Six hundred gears a year are wanted for the motors of a solar toy car, to be pushed on by a child with no more than 35 N. From the motor's face, the plain 2 mm shaft stands out 12 mm, a fixed 6.2 mm boss round it ends at 1.6, the frame's wall ends at 2, the mating gear (24 teeth, module 0.8, 20°, centres 19.34 mm) fills 3 to 8.5, and a wheel begins at 9.7. The ratio is 1:1 at up to 1,800 rpm and 1.4 mN m, the rotor must keep its 0.2 mm of float each way, and sun may warm the car to 60 °C.

The child needs a stop that can be felt, because a gear pushed too far would rub the wall. A 3.8 mm hub, 1.2 mm long, meets the motor's boss. That brings the 5.5 mm face level with its mate, 1 mm off the wall, and leaves the rotor its float.

The teeth follow from the ratio: 24 of module 0.8, thinned by 0.1 mm for backlash.

The shaft is plain, so grip must carry the torque. Three 30° lands, reamed to 1.97 mm, start at the hub's end and run 3.6 mm in; elsewhere the bore is 2.6 mm. If the gear slides at 11 N, my low estimate, it holds 11 N x 1 mm = 11 mN m against 1.4. The upper end, near 32 N, leaves little below the 35 N limit and must be tested.

PETG softens near 80 °C, so the gear keeps its shape at 60, but a press fit slackens in such heat. The grip may fall from 11 N to 1.4 N before the gear slips, and must be tested after a long spell at 60 °C. Printing hub upward needs no supports.

CAD program (CadQuery, mm):

```python
"""Motor gear. Its hub points to the motor. Pushed on until the hub meets the motor's boss, it leaves the rotor its whole float.

z = 0 is the gear's outer face, 8.5 mm from the motor's face, and z runs toward the motor."""

from math import acos, cos, degrees, pi, radians, sin, tan
import cadquery as cq

FRAME_W = 48
WALL = 2
LEAD_IN = 0.3
BORE_RELIEF = 0.3  # to the shaft, between and behind the lands
LANDS, LAND_ARC = 3, 30
GEAR_LAND_L = 3.6  # from the hub's end, lead-in included
SHAFT_BORE = 1.97  # over the lands: 2 mm reamer, 0.03 under; 0.03 tight on the motor's shaft
MODULE, TEETH, PRESSURE_ANGLE = 0.8, 24, 20
TOOTH_THINNING = 0.1  # with the centres, 0.3 of backlash
GEAR_W = 5.5
GEAR_GAP = 1  # to the wall
GEAR_Y = FRAME_W / 2 + GEAR_GAP  # from the car's middle to the gears' inner faces
MOTOR_HUB_D = 3.8  # on the motor gear
BOSS_H = 1.6
SHAFT_D = 2
ROTOR_FLOAT = 0.2  # to each bush
INSIDE = FRAME_W / 2 - WALL  # from the car's middle to a wall's inner face, where the motor's face lies
MOTOR_HUB_H = GEAR_Y - INSIDE - BOSS_H - ROTOR_FLOAT  # the motor gear's hub stops on the motor's boss


def polar(radius, angle):
    return radius * cos(radians(angle)), radius * sin(radians(angle))


def hub_bore(shaft, bore, lands):
    """What is cut from a hub for a shaft that enters on z = 0: the hole, less its lands."""
    relief = shaft / 2 + BORE_RELIEF
    outside = relief + BORE_RELIEF
    cut = cq.Workplane("XY").circle(relief).extrude(2 * GEAR_W)
    land = (
        cq.Workplane("XZ")
        .polyline([(relief, 0), (outside, 0), (outside, lands), (bore / 2, lands), (bore / 2, LEAD_IN)])
        .close()
        .revolve(LAND_ARC, (0, 0, 0), (0, 1, 0))
    )
    for i in range(LANDS):
        cut = cut.cut(land.rotate((0, 0, 0), (0, 0, 1), i * 360 / LANDS))
    return cut


def spur_gear(hub_d, hub_h):
    """Involute spur gear with a tooth on +x, and a hub on top."""
    pitch = MODULE * TEETH / 2
    base, root, tip = pitch * cos(radians(PRESSURE_ANGLE)), pitch - 1.25 * MODULE, pitch + MODULE

    def involute(radius):
        angle = acos(base / radius)
        return degrees(tan(angle) - angle)

    half = degrees((pi * MODULE / 2 - TOOTH_THINNING) / (2 * pitch)) + involute(pitch)
    at_pitch, at_tip = half - involute(pitch), half - involute(tip)
    profile = cq.Workplane("XY").moveTo(*polar(root, -half))
    for tooth in range(TEETH):
        middle = tooth * 360 / TEETH
        profile = (
            profile.lineTo(*polar(base, middle - half))
            .threePointArc(polar(pitch, middle - at_pitch), polar(tip, middle - at_tip))
            .threePointArc(polar(tip, middle), polar(tip, middle + at_tip))
            .threePointArc(polar(pitch, middle + at_pitch), polar(base, middle + half))
            .lineTo(*polar(root, middle + half))
            .threePointArc(polar(root, middle + 180 / TEETH), polar(root, middle + 360 / TEETH - half))
        )
    gear = profile.close().extrude(GEAR_W)
    hub = cq.Workplane("XY").workplane(offset=GEAR_W).circle(hub_d / 2).extrude(hub_h)
    return gear.union(hub)


blank = spur_gear(MOTOR_HUB_D, MOTOR_HUB_H)
bore = hub_bore(SHAFT_D, SHAFT_BORE, GEAR_LAND_L)

result = blank.cut(bore.rotate((0, 0, 0), (0, 1, 0), 180).translate((0, 0, GEAR_W + MOTOR_HUB_H)))
```
